This gear turns the hollow shaft that rolls a robot's wrist, at up to 2,100 rpm and 25 N m in grease; 1,000 are needed a year. Distances run forward from the shaft's rear mouth: the 50.02 mm journal is relieved over the first 13 mm, a 6 mm wide key 16 mm long is centred at 23 mm and stands 2.5 mm proud, a bearing's inner ring begins at 32 mm, and the lugs of its circlip leave 66.5 mm across over the last 2.5 mm before it. A 39-tooth pinion of module 2, 117 mm from the axis, has its teeth from −1 to 13 mm, in a chamber 166 mm across whose floor is at 18 mm with an 80 mm hole, and another gear's hub turns 2 mm behind the mouth.

A centre distance of 117 mm with 39 teeth of module 2 calls for 78 teeth, 160 mm over the tips, which leaves 3 mm to the chamber. The teeth are 12 mm wide, inside the pinion's 14 mm, so small errors along the shaft cost no contact. At 25 N m they carry 320 N. I turn and hob the gear from 16MnCr5, then case harden and grind it, because it runs fast for years.

The hub reaches 32 mm and sits against the bearing's inner ring, which fixes the wheel along the shaft. The bore is 49.99 mm, a 0.03 mm press fit, and the keyway runs right through so that it can be broached.

A 68 mm hub would strike the circlip's lugs. From 25 mm on it tapers to 59 mm and clears them by 2 mm. This leaves about 2 mm of steel over the keyway at the key's front end, and only 1.5 mm over its corners at the hub's end, the wheel's thinnest wall.

The part in FreeCAD (millimetres):

```python
"""R wheel."""

import math

import FreeCAD as App
import Part
from FreeCAD import Vector


def spaced(count, start=0):
    return tuple(start + 360 * k / count for k in range(count))


LEAD = 0.5
TIGHT = 0.03
SLIDE = 0.02  # clearance of a bearing's free ring, and of a gear that is slid on
BACKLASH, PRESSURE_ANGLE = 0.04, 20  # off the teeth of each gear, whose flanks are ground or lapped after hardening


def bearing_fit(diameter):
    """The interference of a bearing's ring: k5 to m5, and N7."""
    return 0.01 if diameter <= 30 else 0.02 if diameter <= 50 else 0.03


KEY_6 = (6, 6, 16, 3.5)  # width, height, length, sunk
# bore, outside, width
BEARINGS = {"6310": (50, 110, 27), "6010": (50, 80, 16), "6806": (30, 42, 7),
            "6908": (40, 62, 12), "6909": (45, 68, 12), "6902": (15, 28, 7)}
PRESSED_OUTSIDE = ("6908", "6909")  # these are pressed into their housings and slide on their shafts
JOURNAL = {name: bore + (-SLIDE if name in PRESSED_OUTSIDE else bearing_fit(bore)) for name, (bore, outside, width) in BEARINGS.items()}
WRIST_WHEEL_TEETH = 78
WRIST_MODULE = 2
R_TUBE_START = 219
R_TUBE_END = 736
R_TUBE = (38, 50, R_TUBE_END - R_TUBE_START)  # bore, outside, width
R_WHEEL = (WRIST_MODULE, WRIST_WHEEL_TEETH, 0, 12)  # module, teeth, start, end
R_WHEEL_BORE = (JOURNAL["6010"] - TIGHT) / 2
R_WHEEL_BLANK = [(R_WHEEL_BORE, 0, LEAD), (80, 0, LEAD), (80, 12, LEAD), (34, 12), (34, 25), (29.5, 32), (R_WHEEL_BORE, 32, LEAD)]


def chamfered(points):
    """The corners of a closed profile; one with a third number is chamfered by it."""
    corners = []
    for before, point, after in zip([points[-1], *points], points, [*points[1:], points[0]]):
        if len(point) == 2:
            corners.append(point)
            continue
        for other in (before, after):
            share = point[2] / math.dist(point[:2], other[:2])
            corners.append((point[0] + share * (other[0] - point[0]), point[1] + share * (other[1] - point[1])))
    return corners


def turned(profile):
    points = [Vector(x, 0, z) for x, z in chamfered(profile)]
    face = Part.Face(Part.makePolygon(points + points[:1]))
    return face.revolve(Vector(0, 0, 0), Vector(0, 0, 1), 360)


def keyway_reach(diameter, key):
    width, height, length, sunk = key
    return diameter / 2 + height - sunk + 0.3


def keyway(diameter, key, start, end):
    """A hub's keyway, toward x."""
    width = key[0]
    return Part.makeBox(keyway_reach(diameter, key), width, end - start, Vector(0, -width / 2, start))


def flank_point(module, teeth, radius):
    """A point on the involute flank of a tooth gap that is centred on x."""
    pitch = module * teeth / 2
    pressure = math.radians(PRESSURE_ANGLE)
    roll = math.acos(min(1, pitch * math.cos(pressure) / radius))
    angle = math.pi / 2 / teeth + BACKLASH / 2 / pitch + math.tan(roll) - roll - math.tan(pressure) + pressure
    return radius * math.cos(angle), radius * math.sin(angle)


def tooth_gaps(gear):
    """All gaps of a spur gear; a tooth stands on x."""
    module, teeth, start, end = gear
    pitch = module * teeth / 2
    points = [flank_point(module, teeth, pitch + module * k) for k in (-1.25, -0.7, 0.1, 1.2)]
    flank = [Vector(x, y, start - 1) for x, y in points]
    other = [Vector(x, -y, start - 1) for x, y in points]
    gap = Part.Wire(Part.makePolygon([flank[1], flank[0], other[0], other[1]]).Edges + [
        Part.Arc(*other[1:]).toShape(),
        Part.LineSegment(other[-1], flank[-1]).toShape(),
        Part.Arc(*flank[1:]).toShape(),
    ])
    cut = Part.Face(gap).extrude(Vector(0, 0, end - start + 2))
    return [cut.rotated(Vector(0, 0, 0), Vector(0, 0, 1), angle) for angle in spaced(teeth, 180 / teeth)]


blank = R_WHEEL_BLANK
gear = R_WHEEL
shaft = R_TUBE[1]
key = KEY_6
start = 0
end = R_WHEEL_BLANK[-1][1]

# The seam of the turned faces lies in a tooth gap and in the keyway, so that it splits no face
part = turned(blank).rotated(Vector(0, 0, 0), Vector(0, 0, 1), 180 / WRIST_WHEEL_TEETH)
part = part.cut(tooth_gaps(gear))
part = part.cut(keyway(shaft, key, start, end))

result = part
Part.show(result)
```
